A palletizing robot stands on a round welded pedestal. This part ties the pedestal to a concrete floor.

- Datum: the robot's vertical axis and the floor.
- Welded on top: a column of 760 mm outside diameter and 12 mm wall; a drum skin of 1,320 mm outside diameter; and six upright ribs between them, at 30° and every 60° from there.
- The drum's front carries a panel 3 mm thick.
- Overturning moment: 30 kN m, in any direction.
- Dealers use M24 floor anchors, which may be pulled with 10 kN each. They tighten them from outside the finished drum.
- Everything must lie within a 1,650 mm circle.
- Indoor mill floor, painted.
- 300 a year.

The anchors must stand outside the drum, so I put them on a 1,396 mm circle, 38 mm out from the skin. That leaves room for a nut and socket. The pull on each is 4M/(nD). Nine anchors would just keep it under 10 kN; twelve put a pair beside every rib and bring it to 4 × 30 / (12 × 1.396) = 7.2 kN.

The part is a flat ring, laser-cut from 20 mm S235, which welds readily to the column and skin. Over the 38 mm lever, each anchor's pull spreads at 45° from its 36 mm nut to 36 + 2 × 38 = 112 mm of plate at the skin, which bears 7,200 × 38 / 7,470 = 37 MPa, well under the 225 MPa yield.

The outside is 1,460 mm, which leaves 32 mm from anchor centre to edge. The holes are 26 mm. The 680 mm bore takes out 57 kg and still leaves a 28 mm ledge inside the column. All cuts are made in one laser job, and the plate is painted with the weldment.

The part in FreeCAD (millimetres):

```python
"""Pedestal foot."""

import math
import FreeCAD as App
import Part
from FreeCAD import Vector


def polar(radius, angle, about=(0, 0)):
    return (about[0] + radius * math.cos(math.radians(angle)), about[1] + radius * math.sin(math.radians(angle)))


def ring(d, count, start=0):
    return tuple(polar(d / 2, start + 360 * k / count) for k in range(count))


FOOT_D, FOOT_BORE, FOOT_T, ANCHORS, ANCHOR_D = 1460, 680, 20, ring(1396, 12, 15), 26

foot = Part.makeCylinder(FOOT_D / 2, FOOT_T)
holes = [Part.makeCylinder(FOOT_BORE / 2, FOOT_T)]
holes += [Part.makeCylinder(ANCHOR_D / 2, FOOT_T, Vector(x, y, 0)) for x, y in ANCHORS]
foot = foot.cut(holes)

result = foot
Part.show(result)
```
